The rear cover of a robot's elbow needs a seal against dust and wash water. From the elbow axis's foot on the joint face, the cover's rim reaches 54 mm to each side, 75 mm down and 78.5 mm up, with slightly crowned sides, and its sealing face is 7.5 mm wide. Only four M4 screws hold it, 44 mm to each side, at 65 mm down and 68 mm up. A steel sleeve, 6 mm across, surrounds each screw and fixes the gap at 1 mm. Fitters work with the joint face nearly upright. We use 400 a year.

Between screws up to 133 mm apart, solid rubber would push the cover's rim away and leak in the middle. Closed-cell nitrile foam seals at about 0.1 MPa. Over a rim some 500 mm long and 7.5 mm wide that is 500 × 7.5 × 0.1 = 375 N, or roughly 95 N for each screw.

The sheet is 1.5 mm thick, so the 1 mm gap squeezes it by a third. It is self-adhesive and stays on an upright face while the cover goes on. The outline follows the crowned rim. The window keeps the same 7.5 mm width along the sides but cuts across the corners, so that it passes inside the screws and foam surrounds each sleeve. The four holes are 6 mm, to fit the sleeves. A steel-rule die cuts the whole shape at once.

CAD program (build123d, mm):

```python
"""Elbow gasket."""

import math
from collections import namedtuple
from build123d import *

CENTRE = (0, 0)


def polar(centre, r, angle):
    return (centre[0] + r * math.cos(math.radians(angle)), centre[1] + r * math.sin(math.radians(angle)))


def grid(us, vs):
    return [(u, v) for u in us for v in vs]


LEAD_IN = 0.5
FOAM_SHEET = 1.5
LIMITER_D = 6
PITCH = {2: 0.4, 2.5: 0.45, 3: 0.5, 4: 0.7, 5: 0.8, 6: 1, 8: 1.25}
ELBOW_COVER_SCREWS = grid((-44, 44), (-65, 68))
ELBOW_LIP = 7.5  # the width of the sealing faces of housing and cover
Flat = namedtuple("Flat", "name site outline height")  # all that stands on the site within the outline is taken off
Bore = namedtuple("Bore", "name site spot d depth cored fit lead_in", defaults=(0, False, LEAD_IN))
Spigot = namedtuple("Spigot", "name site spot d outer_d height lead_in", defaults=(0,))
Groove = namedtuple("Groove", "name site spot d outer_d height")
Drill = namedtuple("Drill", "name site spots d depth blind", defaults=(False,))
Ream = namedtuple("Ream", "name site spots d depth")
Sink = namedtuple("Sink", "name site spots d height")  # counterbores and spot faces; the site is their floor
Cone90 = namedtuple("Cone90", "name site spots d")
Tap = namedtuple("Tap", "name site spots d depth through pitch", defaults=(False, None))


def point(site, spot, off=0):
    return site.origin + site.u * spot[0] + site.v * spot[1] + site.out * off


def plane(site, spot=CENTRE, off=0, angle=0):
    """The plane at a spot, with z out of the site and x at that angle on it."""
    u, v = polar(CENTRE, 1, angle)
    return Plane(point(site, spot, off), x_dir=site.u * u + site.v * v, z_dir=site.out)


def pitch_of(tap):
    return tap.pitch or PITCH[tap.d]


def core_of(tap):
    """Diameter and depth of a thread's drilled hole."""
    return round(tap.d - pitch_of(tap), 1), tap.depth + (0 if tap.through else 2 * pitch_of(tap))


def cutters(cut):
    """The solids that a machined feature takes away."""
    def rod(spot, d, low, high):
        return Solid.make_cylinder(d / 2, high - low, plane(cut.site, spot, low, 33))

    def lead_in(spot, d, size):
        return Solid.make_cone(d / 2 - 0.2, d / 2 + size, size + 0.2, plane(cut.site, spot, -size - 0.2, 33))

    match cut:
        case Flat():
            sheet = Plane(cut.site.origin, x_dir=cut.site.u, z_dir=cut.site.u.cross(cut.site.v))
            return [Solid.extrude(sheet * Face(hull(cut.outline)), cut.site.out * cut.height)]
        case Bore():
            return [rod(cut.spot, cut.d, -cut.depth, 0), *([lead_in(cut.spot, cut.d, cut.lead_in)] if cut.fit and cut.lead_in else [])]
        case Spigot() if cut.lead_in:
            return [plane(cut.site, cut.spot, angle=33) * turned((cut.d, 0), (cut.outer_d, 0), (cut.outer_d, cut.height), (cut.d - 2 * cut.lead_in, cut.height),
                                                                 (cut.d, cut.height - cut.lead_in))]
        case Spigot() | Groove():
            return [rod(cut.spot, cut.outer_d, 0, cut.height) - rod(cut.spot, cut.d, 0, cut.height)]
        case Drill() | Ream():
            return [rod(s, cut.d, -cut.depth, 0) for s in cut.spots]
        case Sink():
            return [rod(s, cut.d, 0, cut.height) for s in cut.spots]
        case Cone90():
            return [lead_in(s, 1, cut.d / 2 - 0.5) for s in cut.spots]
        case Tap():
            d, depth = core_of(cut)
            return [rod(s, cut.d, -cut.depth, 0) for s in cut.spots] + [rod(s, d, -depth, -cut.depth) for s in cut.spots if not cut.through]


def machine(cuts):
    """Takes the features off the part that is being built."""
    for cut in cuts:
        add(cutters(cut), mode=Mode.SUBTRACT, clean=False)


def tangents(circles):
    """For each circle of an outline (anticlockwise), the angles at which the outline meets and leaves it."""
    if len(circles) == 1:
        return [(0, 360)]
    leave = []
    for (u0, v0, r0), (u1, v1, r1) in zip(circles, circles[1:] + circles[:1]):
        leave.append(math.degrees(math.atan2(v1 - v0, u1 - u0) - math.acos((r0 - r1) / math.hypot(u1 - u0, v1 - v0))))
    return [(a, a + (b - a) % 360 - (360 if c[2] < 0 else 0)) for c, a, b in zip(circles, leave[-1:] + leave, leave)]


def hull(circles):
    """The outline of arcs and straight lines round circles (u, v, r); a negative radius is an inside corner."""
    if len(circles) == 1:
        return Wire.make_circle(circles[0][2], Plane(circles[0][:2]))
    arcs = [[polar(c, c[2], t) for t in (a, (a + b) / 2, b)] for c, (a, b) in zip(circles, tangents(circles))]
    return Wire([e for arc, after in zip(arcs, arcs[1:] + arcs[:1]) for e in (Edge.make_three_point_arc(*arc), Edge.make_line(arc[2], after[0]))])


def cornered(*corners):
    """The circles that round the corners (u, v, r) of a polygon, anticlockwise."""
    circles = []
    for before, (u, v, r), after in zip(corners[-1:] + corners, corners, corners[1:] + corners[:1]):
        a, b = math.atan2(v - before[1], u - before[0]), math.atan2(after[1] - v, after[0] - u)
        turn = (b - a + math.pi) % math.tau - math.pi
        r = math.copysign(r, turn)
        circles.append((*polar((u, v), r / math.cos(turn / 2), math.degrees(a + turn / 2) + 90), r))
    return circles


def turned(*profile):
    """A body of revolution about z from (diameter, z) corners."""
    with BuildPart() as body:
        with BuildSketch(Plane.XZ):
            Polygon(*[(d / 2, z) for d, z in profile], align=None)
        revolve(axis=Axis.Z)
    return body.part


ELBOW_RIM = (54, -75, 78.5)
Blank = namedtuple("Blank", "outline windows holes thickness")  # holes: (u, v, d)


def sized(spots, d):
    return [(*s, d) for s in spots]


def foam_gasket(rim, window, screws):
    return Blank(rim, [window], sized(screws, LIMITER_D), FOAM_SHEET)


def barrel_outline(half, low, high, corner=0):
    """It follows the elbow's crowned sides; a window's corners are cut off so far, to pass inside the screws."""
    h, a, b = half - 2.5, low + 2.5, high - 2.5
    ends = ([(h - corner, a - 1, 3), (h + 0.7, a + corner, 3)], [(h + 0.7, b - corner, 3), (h - corner, b + 1, 3)]) if corner else ([(h, a, 7)], [(h, b, 7)])
    side = [*ends[0], (half + 0.6, (low + high) / 2, 600), *ends[1]]
    return cornered(*side, (0, high + 0.6, 300), *((-u, v, r) for u, v, r in side[::-1]), (0, low - 0.6, 300))


ELBOW_WINDOW = barrel_outline(ELBOW_RIM[0] - ELBOW_LIP, ELBOW_RIM[1] + ELBOW_LIP, ELBOW_RIM[2] - ELBOW_LIP, 11)
ELBOW_GASKET = foam_gasket(barrel_outline(*ELBOW_RIM), ELBOW_WINDOW, ELBOW_COVER_SCREWS)
blank = ELBOW_GASKET
cuts = ()

with BuildPart() as piece:
    with BuildSketch():
        add(Face(hull(blank.outline)))
        for window in blank.windows:
            add(Face(hull(window)), mode=Mode.SUBTRACT)
        for u, v, d in blank.holes:
            with Locations((u, v)):
                Circle(d / 2, mode=Mode.SUBTRACT)
    extrude(amount=blank.thickness)
    machine(cuts)

result = piece.part
```
